This part links the pedal of a power press to the hook that trips its clutch.

Heights are from the floor; "out" is sideways from the pedal's plane.
- Lower end: an M20 fork joint on the pedal, pin at 285 mm, 0 out.
- Upper end: an M20 fork joint on the hook, pin at 1,940 mm, 50 mm out.
- Each fork takes 30 mm of thread, ending 50 mm from its pin, and a lock nut. The levers have only 0.8 mm of side play in the forks, so these must stand upright.
- Guide holes of 21.5 mm: at 400 to 412 mm, 0 out, and at 1,770 to 1,782 mm, 50 mm out.
- A return spring, 22 mm inside, stands on the lower guide. Its washer must be held at 745 mm against 510 N.
- Travel: 50 mm down.
- Worst pull: 1.3 kN, when someone stamps on a jammed mechanism.
- 40 a year, in oil and dust.

The two ends are 50 mm out of line. A straight rod through both guides would lean by 2 degrees, and its forks would bind on levers with 0.8 mm of play. So the rod is cranked, with both ends upright.

I use 20 mm bright bar of mild steel, which takes the M20 threads directly and runs in the guides with 1.5 mm of play. It stands 1,555 mm high. The crank starts 1,080 mm up, well above the spring, and leans by 10 degrees with bends of 100 mm radius. It ends below the upper guide, so only straight bar runs there as the pedal goes down.

At the lower bend the rod stands 34 mm off the line between the pins. A pull of 1.3 kN makes about 56 MPa of bending there.

Each end has 60 mm of thread for fork, lock nut and adjustment. An 8 mm cross hole, 414 mm up, takes a pin over the spring's washer.

The part in build123d (millimetres):

```python
"""Pull rod. Its lower end is z = 0, 335 mm above the floor with the pedal up; x points out."""

import math
from build123d import *

HEXAGON = {3: (5.5, 2, 2.4), 6: (10, 4, 5.2), 8: (13, 5.3, 6.8), 10: (16, 6.4, 8.4), 12: (18, 7.5, 10.8), 16: (24, 10, 14.8), 20: (30, 12.5, 18), 24: (36, 15, 21.5)}  # across flats, head, nut
WASHER = {12: (24, 13, 2.5), 20: (37, 21, 3), 24: (44, 25, 4)}  # ISO 7089: outside, bore, thickness
PLATE_IN = 305
PLATE_T = 55
PLATE_OUT = PLATE_IN + PLATE_T
BOSS_L = 65
CROSS_PIN = (8, 50)  # spring pin: diameter, length; only the diameter counts here
ARM_PIN_D = CROSS_PIN[0]
LEVER_X = PLATE_OUT + BOSS_L
LEVER_T = 20
LEVER_MID = LEVER_X + LEVER_T / 2
TAIL_Z = 2265
ROD_D = 20
ROD_EDGE = 1.5
ROD_CRANK = (1080, 10, 100)
HOOK_MID = 485
HOOK_Z = 1940
BRACKET_T = 12
BRACKET_ZS = (400, 1770)
PEDAL_EYE_Z = 285
PEDAL_SPRING_L = 330
FORK_L, FORK_THREAD = 80, 30  # fork head DIN 71752 20 x 40
CUT = Mode.SUBTRACT
UP = (0, 0, 1)
RIGHT = (1, 0, 0)


def at(x, y, z, way=UP):
    """A place whose z axis points that way; across the press, its x is the product's y, or minus y if it points left, and its y is up."""
    return Plane((x, y, z), x_dir=(0, way[0], 0) if way[0] else (-way[1] or 1, 0, 0), z_dir=way).location


def radial(r, z, angles):
    """Places on a cylinder about z that look outward."""
    return [Rot(0, 0, a) * at(r, 0, z, RIGHT) for a in angles]


def drill(places, d, depth):
    with Locations(*places):
        Cylinder(d / 2, depth, align=(Align.CENTER, Align.CENTER, Align.MAX), mode=CUT)


ROD_FOOT, SPRING_ROD_FOOT = PEDAL_EYE_Z + FORK_L - FORK_THREAD, BRACKET_ZS[1] - 35
ROD_L, SPRING_ROD_L = (pin - FORK_L + FORK_THREAD - foot for pin, foot in ((HOOK_Z, ROD_FOOT), (TAIL_Z, SPRING_ROD_FOOT)))
ROD_OFFSET = HOOK_MID - LEVER_MID
SPRING_FEET = [z + BRACKET_T for z in BRACKET_ZS]
SPRING_HEADS = (SPRING_FEET[0] + PEDAL_SPRING_L, TAIL_Z - FORK_L - HEXAGON[ROD_D][2] - WASHER[ROD_D][2])
ROD_PIN_Z = SPRING_HEADS[0] + WASHER[ROD_D][2] + ARM_PIN_D / 2

rise, angle, radius = ROD_CRANK
with BuildPart() as rod:
    with BuildLine(Plane.XZ):
        FilletPolyline((0, 0), (0, rise), (ROD_OFFSET, rise + ROD_OFFSET / math.tan(math.radians(angle))), (ROD_OFFSET, ROD_L), radius=radius)
    with BuildSketch():
        Circle(ROD_D / 2)
    sweep()
    chamfer([rod.edges().sort_by(Axis.Z)[k] for k in (0, -1)], ROD_EDGE)
    drill(radial(ROD_D / 2, ROD_PIN_Z - ROD_FOOT, [0]), ARM_PIN_D, ROD_D)

result = rod.part
```
